Operators of a freeze dryer open and shut its drain by hand, often with wet gloves. Design the hand control for the valve's spindle. We need 200 a year.

Datum: the flat face of the boss from which the spindle emerges, with the valve shut.

1. The spindle is 8 mm in diameter and ends 19 mm ahead of the datum.
2. It has a flat, 1 mm deep and 6 mm long, centred 10 mm ahead of the datum and facing down.
3. Transmit 1 N·m both ways. The spindle turns three times and moves 4.5 mm outwards as it opens.
4. Never rub on the boss.
5. The control comes off with a hand tool, to reach the valve's seals.
6. The front takes a glued marker disc, 28 mm across and 1 mm thick, flush.
7. The axis is 51 mm above the bench, and the nearest hose opening starts 57 mm from it.
8. It meets water and 70% ethanol wipes.

At 200 a year a mould is hard to justify, so the knob is turned from ABS rod and then fluted on a mill.

It is 38 mm across at the back, so 1 N·m needs about 26 N from finger and thumb. That leaves 32 mm to the bench and 38 mm to the hose opening for fingers. Eight shallow flutes, 1 mm deep at the back, help a wet glove. They fade out towards the front as the body tapers to 35 mm.

The bore is 8.1 mm and 17.7 mm deep, plus the drill's point. The back face sits 1 mm clear of the boss when shut, and opening only widens that gap. The drill's point sets the gap: it stops the spindle's end, with a 0.5 mm chamfer, 18 mm in. A square end would stop 0.3 mm sooner, which also only widens the gap. With a bore 19 mm deep, a knob pushed home would touch the boss. Push the knob home, then tighten the screw.

An M4 set screw, 9 mm from the back, bears on the spindle's flat. It needs roughly 400 N of thrust, which 11 mm of thread in the thick wall carries at about 6 MPa. Its hole lies between two flutes. A 28.3 mm recess, 1 mm deep, takes the marker disc.

CAD program (CadQuery, mm):

```python
"""Knob. Origin: the middle of its back face, 1 mm ahead of the datum; z points to the front, and -y down.

SPINDLE_END and KNOB_Z are measured from a plane 49 mm behind the datum.
"""

import cadquery as cq

SHANK_D = 8
SPINDLE_END = 68
KNOB_D, KNOB_TIP, KNOB_L, KNOB_Z, KNOB_SCREW, FLUTES, FLUTE_D, FLUTE_DEEP = 38, 35, 26, 50, 9, 8, 20, 1
FLUTE_AT, KNOB_BORE = (KNOB_D + FLUTE_D) / 2 - FLUTE_DEEP, (SHANK_D + 0.1, SPINDLE_END - KNOB_Z - 0.3)  # the drill's point stops the spindle's chamfered end
DISC_T = 1
DISC_SEAT = 28.3


def revolved(*profile):
    """A solid of revolution from (diameter, z) points."""
    return (
        cq.Workplane("XZ")
        .polyline([(d / 2, z) for d, z in profile])
        .close()
        .revolve(360, (0, 0, 0), (0, 1, 0))
    )


def drilled(d, depth):
    """A hole up from z = 0, with the drill's point."""
    return revolved((0, 0), (d, 0), (d, depth), (0, depth + 0.3 * d))


def knob_outline():
    return [(KNOB_D, 0), (KNOB_TIP, KNOB_L - 1.5), (KNOB_TIP - 3, KNOB_L)]


seat = cq.Workplane("XY", origin=(0, 0, KNOB_L - DISC_T)).circle(DISC_SEAT / 2).extrude(DISC_T)
flutes = (
    cq.Workplane("XY")
    .polarArray(FLUTE_AT, 180 / FLUTES, 360, FLUTES)
    .circle(FLUTE_D / 2)
    .extrude(KNOB_L)
)
screw = cq.Workplane("XZ", origin=(0, 0, KNOB_SCREW)).circle(4 / 2).extrude(KNOB_D)  # M4

knob = (
    revolved((0, 0), *knob_outline(), (0, KNOB_L))
    .cut(seat)
    .cut(drilled(*KNOB_BORE))
    .cut(flutes)
    .cut(screw)
)

result = knob
```
